This left half of a see-through drum, 100,000 a year, hangs on the axle between a cat toy's wheels and holds its works. In mm, with x to the rear and y up from the axle and w outward from the middle plane, it carries a 3 axle, a gear unit at x −11.8, y −2.5, w 12.4, a 31 g weight below y −9.5, a board 1 thick from y 5.3, and the right half at w 0, by three 2 mm screws at radius 20.7 and 45°, 161° and 285°. The halves share a 20 × 10 button on top, a 6 mm laser aimed 14° down in front, a USB-C mouth at x 27.1, y 7.9 that takes 20 N, and a catch at 36° for a yoke's slot 3.9 wide, lipped to 3.0, 36.2 to 39.3 out; the floor is at y −30, a wheel's bush at w 17.4. The drum's end turns inside the hollow wheel, which starts at w 7.8 and is 25.9 in radius within. A light ring, 26.84 in radius inside and 28 outside, is glued on at w 5.7 to 6.9.

The drum must be seen through and survive paws, so I injection mould it in clear polycarbonate with a 1.3 mm wall. Button, laser, socket and catch all straddle the middle plane. Each half therefore takes half of every opening, and the mould opens straight, without slides.

The outside radius is 28 mm, 2 mm clear of the floor. Past the light ring it steps down to 24.55 mm, 1.35 mm clear of the wheel's inside. The end wall stops at w 17.2, 0.2 mm short of the bush, and has a 3.15 mm bore for the axle.

Each screw boss has a 1.6 mm pilot, 7.6 mm deep, and ends in a spigot that stands 0.6 mm past the seam to locate the other half. A separate boss ends at w 12.4 for the gear unit. Ribs shut the weight in. Another rib, from the front screw's boss to the board's front edge, takes the plug's push.

The catch is a split post, 3.6 mm across, and this half carries one side of it. The two sides part toward a 1.1 mm gap at the tip, so they can spring together past the lips.

CAD program (CadQuery, mm):

```python
"""Left drum half. The chassis: gearbox, ballast, laser and board go into it, and the motor's tags and the sockets stand clear of its rim."""

import cadquery as cq
from math import cos, pi, radians, sin, tan

DRAFT, SHUT_DRAFT = 0.6, 3.5  # on walls, and on edges where the mould's halves shut on each other
RIB = 1.2
WHEEL_R = 30
DRUM_R, BAND_W, BAND_EDGE_R = 28, 5.7, 27.5
WALL = 1.3
RING_SEAT_R = 26.8
SHOULDER_W = 6.9
BARREL_R, END_W = 24.55, 17.2  # the ends lie inside the wheels
ROOM_R, ROOM_W, LEDGE_W = BARREL_R - WALL, END_W - WALL, SHOULDER_W - 1.3
SEAM_R, LIP, LIP_HIGH = 26.1, 0.7, 1  # the wall's inside at the seam, and the right half's lip, for which this half is rebated
SCREW_CIRCLE_R, SCREW_ANGLES = 20.7, (45, 161, 285)
BOSS_D = 4.4
PILOT_D = 1.6
PILOT_DEEP = 7
CLEAR_D = 2.2
SPIGOT = 0.6
POST_D, POST_TOP = 3.6, 39
POST_GAP = 1.1  # between the tips of its two halves, which spring together
BEZEL_D, BEZEL_TOP, WINDOW_D, WINDOW_ANGLE = 8, 29, 3, 186
BEAM_DIP = 14
BUTTON_X = -1
BUTTON_LONG = 20
BUTTON_WIDE = 10
BUTTON_CORNER = 2.5
BUTTON_UNDER_R, BUTTON_STOP, BUTTON_PLAY, BUTTON_LEDGE_W = 27.1, 0.8, 0.15, 3.6
AXLE_BORE = 3.15
CASE_JOINT_W = 12.4
MOUNT_AT = (-11.8, -2.5)
BALLAST_TOP, BALLAST_NOSE, BALLAST_STEP, BALLAST_REAR = -15, -9.5, -16.25, 1.4
BALLAST_FILLET, BALLAST_PLAY = 1, 0.15
LASER_D = 6
LASER_LONG = 12
LASER_SUNK = 3.4
BOARD_Y, BOARD_T, BOARD_FRONT, BOARD_STEP, BOARD_REAR = 5.3, 1, -15, 21.5, 25.85
BOARD_LEFT = 5.4
BOARD_RIBS = (-13.3, 18.5)
BOARD_TOP = BOARD_Y + BOARD_T
USB_HIGH = 3.16
USB_MOUTH = 27.1
PORT_WIDE, PORT_HIGH, PORT_CORNER = 9.3, 3.4, 1.3  # its opening, which grows higher toward the seam
PORT_Y = (4, 10.8)
YOKE_ANGLE = 36
CROWN_X = 36.9


def polar(r, angle):
    return r * cos(radians(angle)), r * sin(radians(angle))


def lean(height):
    return height * tan(radians(DRAFT))


SCREW_PLACES = [polar(SCREW_CIRCLE_R, a) for a in SCREW_ANGLES]
USB_Y = BOARD_TOP + USB_HIGH / 2


def turned(*points):
    """A solid of revolution about Z through (r, z); a pair of points in place of one is an arc through the first to the second."""
    profile = cq.Workplane("XZ").moveTo(*points[0])
    for p in points[1:]:
        if isinstance(p[0], tuple):
            profile = profile.threePointArc(*p)
        else:
            profile = profile.lineTo(*p)
    return profile.close().revolve(360, (0, 0, 0), (0, 1, 0))


def peg(d, root, tip, at=(0, 0)):
    """A round boss or core pin, d across at its tip and drafted toward its root."""
    return turned((0, root), (d / 2 + lean(abs(tip - root)), root), (d / 2, tip), (0, tip)).translate((*at, 0))


def rib(x, y, root, tip):
    """A drafted rib that covers the ranges x and y at its root."""
    long, wide, less = x[1] - x[0], y[1] - y[0], 2 * lean(abs(tip - root))
    return (
        cq.Workplane("XY", origin=(sum(x) / 2, sum(y) / 2, root))
        .rect(long, wide)
        .workplane(offset=tip - root)
        .rect(long - less, wide - less)
        .loft(ruled=True)
    )


def about(middle, wide=RIB):
    return middle - wide / 2, middle + wide / 2


def radial(angle, origin=(0, 0, 0)):
    """A plane square to the radius at this angle; its x lies along the axle."""
    return cq.Plane(origin=origin, xDir=(0, 0, 1), normal=(*polar(1, angle), 0))


def placed(plane, body):
    """The body, carried from the XY plane to the given one."""
    return cq.Workplane(obj=body.val().moved(cq.Location(plane)))


def spun(body, angle):
    return body.rotate((0, 0, 0), (0, 0, 1), angle)


WINDOW = (*polar(BEZEL_TOP, WINDOW_ANGLE), 0)
BEAM = radial(180 + BEAM_DIP, WINDOW)  # Z leaves the window along the beam


def drum_envelope():
    """All that lies inside the middle of the drum's wall, for the half at -Z."""
    r, w = ROOM_R + WALL / 2, LEDGE_W + 0.3
    return turned((0, -ROOM_W - WALL / 2), (r - 0.4, -ROOM_W - WALL / 2), (r, -w), (RING_SEAT_R - 0.6, -w), (SEAM_R + 0.3, 0), (SEAM_R + 0.3, SPIGOT), (0, SPIGOT))


def button_opening():
    opening = (
        cq.Workplane("XZ", origin=(BUTTON_X, ROOM_R, 0))
        .rect(BUTTON_LONG + 2 * BUTTON_PLAY, BUTTON_WIDE + 2 * BUTTON_PLAY)
        .extrude(ROOM_R - WHEEL_R)
        .edges("|Y")
        .fillet(BUTTON_CORNER + BUTTON_PLAY)
    )
    ledge_r = BUTTON_UNDER_R - BUTTON_STOP
    for side in (-1, 1):  # ledges limit the button's stroke
        opening = opening.cut(turned((0, side * BUTTON_LEDGE_W), (ledge_r, side * BUTTON_LEDGE_W), (ledge_r, side * BAND_W), (0, side * BAND_W)))
    return opening


def port_opening():
    """Way for the USB-C receptacle, and the pocket that carries the board's tongue."""
    end, half = PORT_WIDE / 2, PORT_HIGH / 2
    seam = half + end * tan(radians(SHUT_DRAFT))
    port = (
        cq.Workplane("YZ", origin=(BOARD_STEP, USB_Y, 0))
        .polyline([(seam, 0), (half, end), (-half, end), (-seam, 0), (-half, -end), (half, -end)])
        .close()
        .extrude(WHEEL_R - BOARD_STEP)
        .edges("|X")
        .edges(">Z or <Z")
        .fillet(PORT_CORNER)
    )
    pocket = (
        cq.Workplane("XZ", origin=(BOARD_REAR + 0.1 - 3, BOARD_Y - 0.3, 0))
        .rect(6, 2 * BOARD_LEFT + 0.2)
        .extrude(-BOARD_T - 0.6)
        .edges("|Y")
        .fillet(1.1)
    )
    tongue = (
        cq.Workplane("XY", origin=(BOARD_REAR + 0.2 - 3, BOARD_Y + BOARD_T / 2, 0))
        .rect(6, BOARD_T + 0.25)
        .extrude(BAND_W, taper=DRAFT, both=True)
    )
    return port.union(pocket.intersect(tongue))


def laser_opening():
    seat = LASER_D / 2 + 0.05
    tail = -LASER_SUNK - LASER_LONG
    return placed(BEAM, turned((0, tail), (seat, tail), (seat, -LASER_SUNK), (WINDOW_D / 2, -LASER_SUNK), (WINDOW_D / 2, 1), (0, 1)))


def post_gap():
    gap = (
        cq.Workplane("XZ")
        .polyline([(DRUM_R + 0.5, 0), (POST_TOP, -POST_GAP / 2), (POST_TOP, POST_GAP / 2)])
        .close()
        .extrude(POST_D, both=True)
    )
    return spun(gap, YOKE_ANGLE)


def board_rib(x, edge_w):
    """A forked rib on the end wall that takes an edge of the board."""
    w = BOARD_T / 2 + 0.1
    slot = (
        cq.Workplane("YZ", origin=(x, BOARD_Y + BOARD_T / 2 + 0.05, -edge_w - 0.1))
        .polyline([(-w, 0), (w, 0), (w, 1.6), (w + 0.4, 2.2), (-w - 0.4, 2.2), (-w, 1.6)])
        .close()
        .extrude(1, both=True)
    )
    return rib(about(x, 1.4), (BOARD_Y - 1.6, BOARD_TOP + 1.6), -ROOM_W, 2 - edge_w).cut(slot)


def board_stop(edge_w):
    """A rib from the front screw's boss to the board's front edge: it takes the push of the charging plug."""
    return rib((SCREW_PLACES[1][0], BOARD_FRONT - 0.15), about(BOARD_Y + BOARD_T / 2, 1.6), -ROOM_W, 3.5 - edge_w)


def drum_half(fittings):
    """A cup that opens toward +Z, with all that both halves share and the given bosses and ribs."""
    half = fittings[0]
    for fitting in fittings[1:]:
        half = half.union(fitting)
    # ribs that shut the ballast in
    half = half.union(rib((-BARREL_R, BALLAST_STEP - 1), about(BALLAST_NOSE + BALLAST_PLAY + RIB / 2), -ROOM_W, -LEDGE_W))
    half = half.union(rib((BALLAST_REAR + BALLAST_PLAY, SCREW_PLACES[2][0]), about(SCREW_PLACES[2][1]), -ROOM_W, -LEDGE_W))
    # laser cradle
    half = half.union(spun(rib(about(-10.5, 1.5), (-6.5, 4.5), -ROOM_W, 0), 180 + BEAM_DIP).translate(WINDOW))
    half = half.union(spun(rib((ROOM_R + 0.1, DRUM_R), about(-0.6, 8.8), -SHOULDER_W, 0), WINDOW_ANGLE))
    half = half.intersect(drum_envelope())

    barrel_end = BARREL_R - lean(END_W - SHOULDER_W)
    half = half.union(
        turned((0, -END_W), (barrel_end - 1, -END_W), ((barrel_end - 0.3, 0.3 - END_W), (barrel_end, 1 - END_W)), (BARREL_R, -SHOULDER_W),
               (RING_SEAT_R, -SHOULDER_W), (RING_SEAT_R, -BAND_W), (BAND_EDGE_R, -BAND_W), ((DRUM_R - 0.16, -BAND_W / 2), (DRUM_R, 0)),
               (SEAM_R, 0), (RING_SEAT_R - RIB, -LEDGE_W), (ROOM_R, -LEDGE_W), (barrel_end - WALL, 0.4 - ROOM_W), (barrel_end - WALL - 0.4, -ROOM_W), (0, -ROOM_W))
    )

    backing = (  # backing of the button's ledge
        cq.Workplane("XY", origin=(0, 0, -LEDGE_W))
        .circle(RING_SEAT_R - 0.5)
        .circle(BUTTON_UNDER_R - BUTTON_STOP - RIB)
        .extrude(LEDGE_W - BUTTON_LEDGE_W)
        .intersect(cq.Workplane("XY", origin=(BUTTON_X, DRUM_R, 0)).box(BUTTON_LONG + 2, 12, 2 * END_W))
    )
    half = half.union(backing)

    # half the post that the yoke clips on, and half the laser's bezel
    r, root = POST_D / 2, DRUM_R - 0.9
    dome = r * cos(pi / 4), POST_TOP - r + r * sin(pi / 4)
    post = turned((0, root), (r + 0.6, root), (r + 0.15, DRUM_R + 0.8), (r, CROWN_X - 1), (r, POST_TOP - r), (dome, (0, POST_TOP)))
    bezel = turned((0, root - 0.4), (BEZEL_D / 2, root - 0.4), (BEZEL_D / 2 - 1, BEZEL_TOP), (0, BEZEL_TOP))
    other_side = cq.Workplane("XY").box(2 * POST_TOP, 2 * POST_TOP, DRUM_R, centered=(True, True, False))
    half = half.union(placed(radial(YOKE_ANGLE), post).cut(post_gap()).cut(other_side))
    half = half.union(placed(radial(WINDOW_ANGLE), bezel).cut(other_side))

    # a flat seat for the charging plug
    low, high = PORT_Y[0] + 0.2, PORT_Y[1]
    seat = (
        cq.Workplane("XY")
        .polyline([(SEAM_R + 0.1, low), (USB_MOUTH + 0.3, low), (USB_MOUTH + 0.3, high), (BARREL_R, high)])
        .close()
        .extrude(-BAND_W, taper=DRAFT)
    )
    half = half.union(seat)
    half = half.cut(rib((USB_MOUTH - 0.05, WHEEL_R), (PORT_Y[0], PORT_Y[1] + 1), -BAND_W - 0.1, 0.1))
    return half.cut(turned((0, -END_W), (AXLE_BORE / 2, -END_W), (AXLE_BORE / 2, -ROOM_W - 0.3), (AXLE_BORE / 2 + 0.3, -ROOM_W), (0, -ROOM_W)))


def boss_web(angle, wide):
    return spun(rib((SCREW_CIRCLE_R, BARREL_R), about(0, wide), -ROOM_W, -LEDGE_W), angle)


def bore(d, z0, z1, lead=0.2):
    """A bore with a lead-in at z0."""
    way = 1 if z1 > z0 else -1
    return turned((0, z0), (d / 2 + lead, z0), (d / 2, z0 + way * lead), (d / 2, z1), (0, z1))


fittings = [peg(BOSS_D, -ROOM_W, SPIGOT, at) for at in SCREW_PLACES] + [boss_web(a, 3) for a in SCREW_ANGLES]
fittings += [board_rib(BOARD_RIBS[0], BOARD_LEFT), board_stop(BOARD_LEFT), peg(BOSS_D, -ROOM_W, -CASE_JOINT_W, MOUNT_AT)]
fittings.append(rib((BALLAST_STEP + BALLAST_FILLET + 1, BALLAST_REAR - 1), about(BALLAST_TOP + BALLAST_PLAY + RIB / 2), -ROOM_W, -LEDGE_W - 2))  # over the ballast

half = drum_half(fittings)
half = half.cut(turned((SEAM_R - 0.8, 0), (SEAM_R + LIP + 0.1, 0), (SEAM_R + LIP, -LIP_HIGH - 0.15), (SEAM_R - 0.7, -LIP_HIGH - 0.15)))
half = half.cut(button_opening()).cut(port_opening()).cut(laser_opening())
for at in SCREW_PLACES:
    pilot = turned((0, -PILOT_DEEP), (PILOT_D / 2 - lean(PILOT_DEEP) / 2, -PILOT_DEEP), (PILOT_D / 2 + lean(PILOT_DEEP) / 2, SPIGOT - 0.3), (PILOT_D / 2 + 0.3, SPIGOT), (0, SPIGOT))
    half = half.cut(pilot.translate((*at, 0)))
    half = half.cut(peg(CLEAR_D, -END_W, -PILOT_DEEP - RIB, at))  # cored from outside
half = half.cut(bore(PILOT_D, -CASE_JOINT_W, -END_W, 0.3).translate((*MOUNT_AT, 0)))

result = half.mirror("XY")
```
